An orangutan toy needs a face: brow, eyes and ears in one piece, which sits on the muzzle and is closed from behind by a back plate. Datum: muzzle centre; x rearward, y sideways, z up, in mm.

The muzzle is an ellipsoid with half axes 18, 23.4 and 15.8. Its top has a slot for a tongue 1.3 by 8, centred at x 10.75, open upward and ending at z 7.

The back plate brings six pegs, Ø1.9 and 3.2 long, pointing forward. They start at x 13.7 for y 0 and ±11.6, z 24.7; at x 15.5 for y 0, z 15.6; and at x 17.7 for y ±12.6, z 12.4. The plate's inner face, which the shell's rear edge meets, is a cylinder from side to side, of radius 24.7 about x -2.4, z 8.9.

The toy's chest slopes up behind the muzzle. At the head's sides it stays below a line from x 14.3, z -5 to x 21.6, z 2.5, and the shell must stay above that line.

The toy's height allows z 29.9. The main load is the child's push when closing the head, about 9 N a peg. Moulds open in a straight line. 100,000 a year.

The pegs point forward, so I draw this shell fore and aft, in ABS with walls of 1.3 mm. The face is a hollow curve of 26 mm radius with two raised eyes, all open to the front.

Ears would normally trap the mould. I sweep them back as thin dishes with a rolled rim, and the strip of cheek behind each one is formed from the rear with its draft reversed. That saves a side core.

Six sockets of 3.9 mm take the back plate's pegs with crush ribs. Five have webs to the nearest wall, since the six together take some 54 N when the head is closed.

Below, the shell is cut 0.1 mm clear of the muzzle. A tab 1.3 mm thick and 8 mm wide reaches down to z 7 and plugs into the muzzle's slot; its lower corners are chamfered so that it finds the way in.

CAD program (CadQuery, mm):

```python
"""Face shell."""

import math
import cadquery as cq

WALL = 1.3
RIB = 1.0
DRAFT = 1.0
LEAD_IN = 0.3
PEG_D, PEG_LENGTH, SOCKET_D = 1.9, 3.2, 3.9
PLAY, CRUSH, CRUSH_ANGLE, CRUSH_RAMP = 0.1, 0.05, 60, 0.7
MUZZLE = (18, 23.4, 15.8)
CHEST_PLAY = 0.1
HEAD_HALF, HEAD_CORNER, HEAD_EDGE, HEAD_SLOPE, HEAD_DRAFT, BROW = 16.8, 4, 0.8, 23.5, 0.6, (7.6, 27.1)
FACE_CENTRE, FACE_RADIUS, SKULL_CENTRE, SKULL_RADIUS = (-15.9, 15.9), 26, (-2.4, 8.9), 26
JAW = [(21.6, 2.5), (14.3, -5)]  # the head's lower edge, which follows the chest
EYE_AT, EYE = (10.7, 6.2, 19.3), (2.1, 3.5, 4.7)
EAR_AT, EAR_RADIUS, EAR_RIM, EAR_WEB, EAR_SWEEP = (16, 16.9, 12.6), 4.7, (1.5, 2.8), 1.6, 0.85
EAR_BLEND, CHEEK_EDGE = [(-0.1, 0.8), (0.1, 0.45), (0.45, 0.1), (0.9, -0.2), (1.5, -0.5)], 0.4  # the flare at an ear's root: (height, how far it spreads)
EAR_ROOT = EAR_RADIUS + EAR_BLEND[0][1] + LEAD_IN
HEAD_SOCKETS = [(0, 24.7, 13.7), (11.6, 24.7, 13.7), (-11.6, 24.7, 13.7), (0, 15.6, 15.5), (12.6, 12.4, 17.7), (-12.6, 12.4, 17.7)]  # y, z, x of the mouth
TAB_X = 10.1
TAB_HALF = 4
TAB_END = 7


def slope(angle):
    return math.tan(math.radians(angle))


def turned(*profile):
    """A solid about Z from (radius, z) points that run from one end to the other."""
    points = [(0, profile[0][1]), *profile, (0, profile[-1][1])]
    return cq.Workplane("XZ").polyline(points).close().revolve(360, (0, 0), (0, 1))


def post(d, tip, root):
    """A round boss, d across at its tip, with draft."""
    return turned((d / 2, tip), (d / 2 + abs(root - tip) * slope(DRAFT), root))


def ribbed(hole, crests, mouth, floor):
    """A hole with V-shaped crush ribs along it, each with a ramp at the mouth. A crest is a place whose X points into the wall."""
    foot = 0.6
    way = math.copysign(1, floor - mouth)
    ramp_end = mouth + way * CRUSH_RAMP
    ramp = (
        cq.Workplane("XZ")
        .polyline([(-slope(30), ramp_end + way), (slope(30), ramp_end - way), (-slope(30), ramp_end - way)])
        .close()
        .extrude(1, both=True)
    )
    rib = (
        cq.Workplane("XY", origin=(0, 0, mouth))
        .polyline([(0, 0), *((foot, side * foot * slope(CRUSH_ANGLE / 2)) for side in (-1, 1))])
        .close()
        .extrude(floor - mouth)
        .cut(ramp)
    )
    for crest in crests:
        hole = hole.cut(rib.val().moved(crest))
    return hole


def three_crests(across, first):
    return [cq.Location((0, 0, 0), (0, 0, 1), first + 120 * k) * cq.Location((across / 2 - CRUSH, 0, 0)) for k in range(3)]


def socket(mouth, floor, d=PEG_D, first=90):
    """A round seat with draft, whose three straight ribs grip a peg of that size."""
    radius, throat = d / 2 + PLAY, mouth + math.copysign(LEAD_IN, floor - mouth)
    hole = turned((radius + LEAD_IN * slope(30), mouth), (radius, throat), (radius - abs(floor - throat) * slope(DRAFT), floor))
    return ribbed(hole, three_crests(d, first), mouth, floor)


def ellipsoid(half_axes, inset=0):
    x, y, z = (half - inset for half in half_axes)
    ball = cq.Solid.makeSphere(1, angleDegrees1=-90, angleDegrees2=90)
    return ball.transformGeometry(cq.Matrix([[x, 0, 0, 0], [0, y, 0, 0], [0, 0, z, 0]]))


def across(centre, radius):
    """A cylinder from side to side."""
    plane = cq.Plane(origin=(centre[0], -40, centre[1]), xDir=(-1, 0, 0), normal=(0, 1, 0))
    return cq.Workplane(plane).circle(radius).extrude(80)


def head_block(inset=0):
    """The head's sides and sloping top, before face and back are cut."""
    sections = []
    corner, bottom = HEAD_CORNER - inset, JAW[1][1] - 2
    for x in (0, 30):
        top = BROW[1] + (x - BROW[0]) * slope(HEAD_SLOPE) - inset / math.cos(math.radians(HEAD_SLOPE))
        half = HEAD_HALF - inset + (x - EAR_AT[0]) * slope(HEAD_DRAFT)
        sections.append(
            cq.Workplane("YZ", origin=(x, 0, 0))
            .moveTo(-half, bottom)
            .lineTo(half, bottom)
            .lineTo(half, top - corner)
            .tangentArcPoint((half - corner, top), relative=False)
            .lineTo(corner - half, top)
            .tangentArcPoint((-half, top - corner), relative=False)
            .close()
            .val()
        )
    return cq.Workplane(obj=cq.Solid.makeLoft(sections))


def head_profile(inset=0):
    """What lies in front of the head's back plate and above the chest."""
    return (
        cq.Workplane("XZ")
        .polyline([(-5, JAW[1][1]), *((x - inset, z) for x, z in JAW[::-1]), (30, JAW[0][1]), (30, 40), (-5, 40)])
        .close()
        .extrude(30, both=True)
        .intersect(across(SKULL_CENTRE, SKULL_RADIUS - WALL - inset))
    )


def muzzle_room(grow):
    """The room that the muzzle needs as the head comes down on it."""
    return (
        cq.Workplane("XY", origin=(0, 0, -2))
        .ellipse(MUZZLE[0] + grow + 0.05, MUZZLE[1] + grow + 0.05)
        .extrude(-MUZZLE[2])
        .union(cq.Workplane(obj=ellipsoid(MUZZLE, -grow)))
    )


def ear():
    """The right ear: a dish with a rolled rim, swept back from the side of the head."""
    rim_at = EAR_RADIUS - EAR_RIM[0] / 2
    profile = (
        cq.Sketch()
        .push([(0, rim_at)])
        .rect(EAR_RIM[1], EAR_RIM[0])
        .reset()
        .vertices()
        .fillet(EAR_RIM[0] / 2 - 0.1)
        .reset()
        .push([(0, rim_at / 2)])
        .rect(EAR_WEB, rim_at)
        .reset()
        .clean()
    )
    outside = (
        cq.Workplane("XY")
        .box(20, 20, 20, centered=(True, False, True))
        .translate((0, HEAD_HALF - EAR_AT[1] - WALL / 2, 0))
    )
    dish = cq.Workplane("XY").placeSketch(profile).revolve(360, (0, 0, 0), (1, 0, 0)).intersect(outside)
    sections = [
        cq.Workplane("XZ", origin=(0, HEAD_HALF - EAR_AT[1] + height, 0))
        .slot2D(2 * (EAR_RADIUS + spread), EAR_WEB + 2 * (spread + LEAD_IN), 90)
        .val()
        for height, spread in EAR_BLEND
    ]
    dish = dish.union(cq.Workplane(obj=cq.Solid.makeLoft(sections)))
    swept = dish.solids().val().transformGeometry(cq.Matrix([[1, EAR_SWEEP, 0, 0], [0, 1, 0, 0], [0, 0, 1, 0]]))
    return cq.Workplane(obj=swept).translate(EAR_AT)


def behind_ear():
    # The strip of cheek behind the right ear is formed from the rear, and has its draft the other way
    x, _, z = EAR_AT
    return (
        cq.Workplane("XY", origin=(0, 0, z))
        .polyline([(x, HEAD_HALF), (30, HEAD_HALF - (30 - x) * slope(HEAD_DRAFT)), (30, HEAD_HALF + 1), (x, HEAD_HALF + 1)])
        .close()
        .extrude(EAR_ROOT, both=True)
    )


def along_head(y, z):
    return cq.Location((0, y, z), (0, 1, 0), 90)


room = head_block(WALL).cut(across(FACE_CENTRE, FACE_RADIUS + WALL))
for y, z, mouth in HEAD_SOCKETS:
    room = room.cut(post(SOCKET_D, mouth, 0).val().moved(along_head(y, z)))
    if y or z > EYE_AT[2]:  # a web ties it to the nearest wall
        outward = (0, 0, 1) if z > EYE_AT[2] else (0, math.copysign(1, y), 0)
        web = (
            cq.Workplane(cq.Plane(origin=(mouth - 0.5, y, z), xDir=outward, normal=(-1, 0, 0)))
            .center(3, 0)
            .rect(6, RIB)
            .extrude(mouth, taper=-DRAFT)
        )
        room = room.cut(web)

part = (
    head_block()
    .cut(across(FACE_CENTRE, FACE_RADIUS))
    .faces("%CYLINDER")
    .edges("not <Z")
    .fillet(HEAD_EDGE)
    .intersect(head_profile())
)
for side in (1, -1):
    part = part.union(cq.Workplane(obj=ellipsoid(EYE)).translate((EYE_AT[0], side * EYE_AT[1], EYE_AT[2])))
part = part.cut(room).cut(muzzle_room(CHEST_PLAY))
part = (
    part.edges()
    .filter(lambda edge: abs(abs(edge.positionAt(0.5).y) - HEAD_HALF) < 0.2 and 0 < edge.positionAt(0.5).z < TAB_END)
    .sort(lambda edge: edge.positionAt(0.5).x)[:2]
    .fillet(CHEEK_EDGE)
)
part = part.cut(behind_ear()).cut(behind_ear().mirror("XZ"))
part = part.union(ear()).union(ear().mirror("XZ"))

tab_chamfer = 2 * LEAD_IN
tab = (  # plugs into the muzzle
    cq.Workplane("YZ", origin=(TAB_X, 0, 0))
    .polyline([
        (tab_chamfer - TAB_HALF, TAB_END),
        (TAB_HALF - tab_chamfer, TAB_END),
        (TAB_HALF, TAB_END + tab_chamfer),
        (TAB_HALF, TAB_END + 6.6),
        (-TAB_HALF, TAB_END + 6.6),
        (-TAB_HALF, TAB_END + tab_chamfer),
    ])
    .close()
    .extrude(WALL)
)
part = part.union(tab)
for y, z, mouth in HEAD_SOCKETS:
    seat = socket(mouth, mouth - PEG_LENGTH - 0.3 if z > EYE_AT[2] else TAB_X + WALL)
    part = part.cut(seat.val().moved(along_head(y, z)))

result = part
```
